- Makes the cross seals of powder sachets, 104 mm apart. Two parallel shafts turn against each other, each with two opposite jaws, and make half a turn a sachet. 1,200 jaws a year.
- Datum: the shaft's axis, and the shoulder at the rear end of its flat.
- The shaft is C45 with a heater inside. The flat lies 13 mm off the axis and is 24.9 mm wide, with M5 threads 7 and 146 mm in front of the shoulder. A bearing block begins at 154.5 mm.
- The film, two plies and 0.2 mm in all, lies from 16 to 101 mm in front of the shoulder.
- The seal should be about 15 mm wide; a cutter later halves it.
- Springs press the shafts together with about 510 N. Without film, stops hold them 66 mm apart.
- A cut-out limits the heat to 190 °C.

Half a turn has to move one sachet of film, so the sealing face lies on a radius of 104 / π = 33.1 mm.

The face is 15.5 mm wide, with ten 90° vees at 1.5 mm pitch and lands of 0.5 mm between them. The pattern sits a quarter pitch off the middle. When two of these jaws face each other, the lands of one therefore meet the vees of the other, and a single pattern does for all four. With film between, the flanks hold the shafts at 66.2 − 0.25 + 0.28 = 66.2 mm, just off their stops, so the springs press on the seal: 510 N / 85 mm = 6 N/mm.

The face is 125 mm long and covers the film beyond both edges. At each end an ear only 5 mm thick takes an M5 cap screw, whose head stays 10 mm below the sealing radius.

The foot is 22 mm wide and lies flat on the shaft to draw heat from it. C45 grows with the shaft. The jaw is milled from flat bar, the vees with a 90° cutter, and nickel plated.

The part in CadQuery (millimetres):

```python
"""Jaw."""

from math import sqrt
import cadquery as cq

EDGE_Y = -16  # open edges of the folded film
SPAN = 66  # between paired shafts: the pitch circle of gears, rollers and jaws
CLEAR = {3: 3.4, 4: 4.5, 5: 5.5, 6: 6.6, 8: 9, 10: 11, 12: 13.5, 16: 17.5}

SEAL_R = SPAN / 2 + 0.1  # rollers and jaws meet on the film before their bearing blocks meet, so that the springs press on the seal
JAW_Y, JAW_EAR, JAW_SEAT, JAW_FOOT = (-139, EDGE_Y + 2), 14, 13, 18
SERRATIONS, SERRATION_PITCH, SERRATION_LAND = 10, 1.5, 0.5


def jaw_serrations():
    """The section of the sealing face: lands, and 90 degree vees between them. They lie a quarter pitch off the middle, so that like jaws mesh, and just meet without film."""
    points = []
    for k in range(SERRATIONS + 1):
        across = (k - SERRATIONS / 2 + 1 / 4) * SERRATION_PITCH
        points += [(sqrt(SEAL_R**2 - v**2), v) for v in (across - SERRATION_LAND / 2, across + SERRATION_LAND / 2)]
    section = points[:1]
    for (u0, v0), (u1, v1) in zip(points[1::2], points[2::2]):
        section += [(u0, v0), ((u0 + u1 + v0 - v1) / 2, (v0 + v1 + u0 - u1) / 2), (u1, v1)]
    return section + points[-1:]


serrations = jaw_serrations()
bar = (
    cq.Workplane("XY", origin=(0, 0, JAW_Y[0]))
    .polyline([(JAW_FOOT, serrations[0][1]), *serrations, (JAW_FOOT, serrations[-1][1])])
    .close()
    .extrude(JAW_Y[1] - JAW_Y[0])
)
jaw = (
    cq.Workplane("XY", origin=(JAW_SEAT, 0, JAW_Y[0] - JAW_EAR))
    .box(JAW_FOOT - JAW_SEAT, 22, JAW_Y[1] - JAW_Y[0] + 2 * JAW_EAR, centered=(False, True, False))
    .union(bar)
    .copyWorkplane(cq.Workplane("YZ", origin=(JAW_SEAT, 0, 0)))
    .pushPoints([(0, JAW_Y[0] - JAW_EAR / 2), (0, JAW_Y[1] + JAW_EAR / 2)])
    .circle(CLEAR[5] / 2)
    .cutBlind(JAW_FOOT - JAW_SEAT)
)

result = jaw
```
